Two O-rings seal a vacuum gland on a quartz tube, and this loose ring keeps them apart and presses on both.
- Tube: 50 mm outside diameter. Steel must stay at least 0.5 mm off it.
- Housing bore: 60.5 mm; the spacer has to slide in it.
- O-rings: 49 mm bore, 5 mm cord, centres 15 mm apart when the gland is tight.
- On the far side of each O-ring the housing has a 45° cone, 59 mm across at its wide end. It meets the tube's surface 4.8 mm from the ring's centre.
- Each ring should be squeezed by 15 to 25%, and come free again when the gland is slackened.
- Rough vacuum, oxygen, up to 90 °C in use and 150 °C when the gland is baked out.
- 600 a year.

A flat-ended spacer would leave each ring in a lopsided groove, with the housing's cone on one side only. So I mirror that cone: both ends are hollowed at 45°, from 59 mm across at the rim to 51.5 mm at the bore. Each ring then sits in a right-angled seat, 9.6 mm wide on the tube. The largest circle in it is 4.0 mm, so the 5 mm cord is squeezed by 20%, and the slopes push it on to the glass.

Ring centres 15 mm apart give a length of 14.4 mm, which leaves 0.6 mm between the rims of spacer and housing at each ring, so metal doesn't meet metal first. The outside is 60.3 mm, 0.2 under the bore. The inside is 0.75 mm clear of the tube.

It is turned from 304 stainless and passivated, with no paint or plating to shed into the vacuum. Both ends are alike, so it can't go in backwards.

CAD program (CadQuery, mm):

```python
"""Ring spacer. One end lies on z = 0; only RING_Z counts from the housing's end."""

import cadquery as cq

TUBE_D = 50
TUBE_BORE, SEAL_BORE = 51.5, 60.5  # quick coupling for a 50 tube; with the screws slack, the rings lie free in the bore
RING_Z = (6, 21)
RING_SEAT, WEDGE_D = 9.6, 59  # drawn up, two cones make a right-angled seat, so wide on the tube, that squeezes each ring by 20%
WEDGE_GAP = (RING_SEAT + TUBE_D - WEDGE_D) / 2
SPACER_L = RING_Z[1] - RING_Z[0] - 2 * WEDGE_GAP
PLAY = 0.2


def turned(*points):
    """Half a section through z, from (diameter, z) pairs."""
    return cq.Workplane("XZ").polyline([(d / 2, z) for d, z in points]).close()


def cone(z, side, *across):
    """The lower (-1) or upper (1) flank of the seat of the ring at z, at these diameters."""
    return [(d, z + side * (RING_SEAT + TUBE_D - d) / 2) for d in across]


result = turned(
    (SEAL_BORE - PLAY, 0),
    (SEAL_BORE - PLAY, SPACER_L),
    *cone(SPACER_L + WEDGE_GAP, -1, WEDGE_D, TUBE_BORE),
    *cone(-WEDGE_GAP, 1, TUBE_BORE, WEDGE_D),
).revolve(360, (0, 0, 0), (0, 1, 0))
```
